Fixed to masonry with 6 mm fixings, this piece carries a hanging dehumidifier. The cabinet's hook is 1,036 mm long and slopes down towards the wall at 45°. The flat of its underside runs from 16.6 mm to 7.4 mm off the wall, and its tip comes within 6 mm of the wall. The cabinet's own rail has its flat face 20 mm from the wall, and end tabs with inner faces 1,062 mm apart. The installer lifts the unit on from above. The load is 2.7 kN downward, four times the unit's weight with a margin. Humid, chlorinated air surrounds it. One goes with each unit, 3,000 a year.

A single bend does the job: a 50 mm plate against the wall and a lip leaning out at 45° to match the hook. The lip ends 18 mm from the wall, so it supports the whole flat of the hook and still clears the rail by 2 mm. At 1,054 mm long it has 4 mm of play to each end tab.

Five 7 mm holes, 240 mm apart, share the load at 540 N each in shear. They sit 16 mm below the bend's corner, because the hook also pulls the lip outward and a lower row would lengthen that lever. Without friction, and with the load centred on the hook's flat, mean bending at the holes is 3,820 N × 27.6 mm ÷ (1,019 × 2² ÷ 6) = 155 MPa in 2 mm galvanised steel. On the same terms the plate pries on its lower edge, 34 mm below the holes, and pulls on each fixing with 3,820 N × 52.3 mm ÷ 34 mm ÷ 5 = 1,175 N. The fixings must be chosen for that pull in the wall at hand, together with the shear. The peaks around the fixings need a load test. It is laser cut, bent and powder coated.

CAD program (CadQuery, mm):

```python
"""Wall bracket, laid on its back: the wall is z = 0, +y is up, and y = 0 is the bend's corner."""

import math
import cadquery as cq

T_RAIL = 2
HOOK_ANGLE = 135
HANGER_L, HANGER_H, HANGER_LIP, HANGER_PITCH, HANGER_HOLE, HANGER_DROP = 1054, 50, 23.5, 240, 7, 16  # wall bracket for five 6 mm fixings


def setback(angle, t):
    return 2 * t * math.tan(math.radians(min(abs(angle), 90) / 2))


bend = 180 - HOOK_ANGLE
y = -setback(bend, T_RAIL)
run = HANGER_LIP - setback(bend, T_RAIL)
r_in, r_out = T_RAIL, 2 * T_RAIL
s, c = math.sin(math.radians(bend)), math.cos(math.radians(bend))

result = (
    cq.Workplane("YZ")
    .moveTo(-HANGER_H, 0)
    .lineTo(y, 0)
    .tangentArcPoint((r_out * s, r_out * (1 - c)))
    .polarLine(run, bend)
    .polarLine(T_RAIL, bend + 90)
    .polarLine(run, bend + 180)
    .tangentArcPoint((-r_in * s, -r_in * (1 - c)))
    .lineTo(-HANGER_H, T_RAIL)
    .close()
    .extrude(HANGER_L / 2, both=True)
    .faces("<Z")
    .workplane(origin=(0, -HANGER_DROP, 0))
    .rarray(HANGER_PITCH, 1, 5, 1)
    .hole(HANGER_HOLE)
)
```
